Seven accessories and a bus terminator plug into the front of a rack instrument with RJ45 plugs to IEC 60603-7, and this part receives them all. Heights are from the top of the circuit board that carries it, depths from the outer face of the 1.21 mm steel front wall, and widths from the middle of the wall's opening. That opening is 59.8 mm wide and reaches from 0.4 below the board's top to 26.4 above it.

The board's edge is 2 mm deep, and it has two 1.6 mm holes 28.9 to each side, 5.5 deep. Screw heads on the board start 31 deep, and there is 29 mm of height. The cords' shields must be earthed to the opening's bare edge. Indoor use, 4,000 a year.

Eight plugs side by side would need about twice the opening's width, so I take a bought shielded block with two rows of four at 14 mm pitch. It measures 59 x 26 mm and is 28 deep, which leaves 0.4 mm round it in the opening. Its face stands 0.5 mm proud of the wall.

Each port is 11.9 x 6.8 mm, with the latch's catch 2.4 mm behind the face. The lower row latches downwards and the upper row upwards, so a finger reaches every latch from outside the block and not from between the rows.

Twenty-four sprung fingers round the nose bridge the 0.4 mm gap and press on the wall's bare edge, which earths the shield there. Those underneath lie in front of the board's edge, so they clear it. Two pegs go through the board's holes and are soldered, to take the push of the plugs.

The part in CadQuery (millimetres):

```python
"""Accessory jacks."""

import cadquery as cq

CUT_PLAY = 0.4
JACK_PITCH, JACK_RIM, JACK_L, JACK_H, PORT_UP = 14, 3, 28, 26, 4.4
COLUMNS, ROWS = 4, 2
JACK_W = COLUMNS * JACK_PITCH + JACK_RIM

BEHIND = (True, False, False)  # a box runs forward and up from its origin, which is set at its rear end; the block's face is at y = 0, and it stands on z = 0


def panel_fingers(w, h, across, up):
    """Sprung tabs round a shield's nose, as the bare edge of the cut-out presses them; free, they stand 0.5 higher."""
    finger = (
        cq.Workplane("YZ")
        .polyline([(0, 0), (-0.7, CUT_PLAY), (-1.5, CUT_PLAY), (-2.4, 0)])
        .close()
        .extrude(1.5, both=True)
        .val()
    )
    fingers = cq.Workplane()
    for angle, side, reach, count in ((0, w, h, across), (90, h, w, up), (180, w, h, across), (270, h, w, up)):
        fingers = fingers.add(
            cq.Workplane(origin=(0, 0, reach / 2))
            .rarray(side / count, 1, count, 1)
            .eachpoint(lambda loc: finger.moved(loc))
            .rotate((0, 0, 0), (0, 1, 0), angle)
            .translate((0, 0, h / 2))
        )
    return fingers


def make_jacks(columns, rows):
    """RJ45 ports to IEC 60603-7; the lower row latches downward, the upper row upward."""
    port = cq.Workplane()
    for w, low, high, start, end in ((11.9, 0, 6.8, 0, 8.6), (6.3, -1.6, 0, 0, 10.8), (4.06, -3.2, -1.6, 0, 2.4), (6.3, -3.2, -1.6, 2.4, 10.8), (6.3, 0, 3, 0, 10.8)):
        port = port.union(
            cq.Workplane(origin=(0, -end, low + PORT_UP - JACK_H / 2))
            .box(w, end - start, high - low, centered=BEHIND)
        )

    block = (
        cq.Workplane(origin=(0, -JACK_L, 0))
        .box(JACK_W, JACK_L, JACK_H, centered=BEHIND)
        .union(panel_fingers(JACK_W, JACK_H, 2 * columns, 2 * rows))
    )
    for row in range(rows):
        turned = port.rotate((0, 0, 0), (0, 1, 0), 180 * row)
        for column in range(columns):
            x = (column - (columns - 1) / 2) * JACK_PITCH
            block = block.cut(turned.translate((x, 0, JACK_H / 2)))

    pegs = (
        cq.Workplane(origin=(0, 0, -3))
        .pushPoints([(s * (JACK_W / 2 - 0.6), -6) for s in (-1, 1)])
        .box(0.4, 1.2, 3, centered=(True, True, False))
    )
    return block.union(pegs)


result = make_jacks(COLUMNS, ROWS)
```
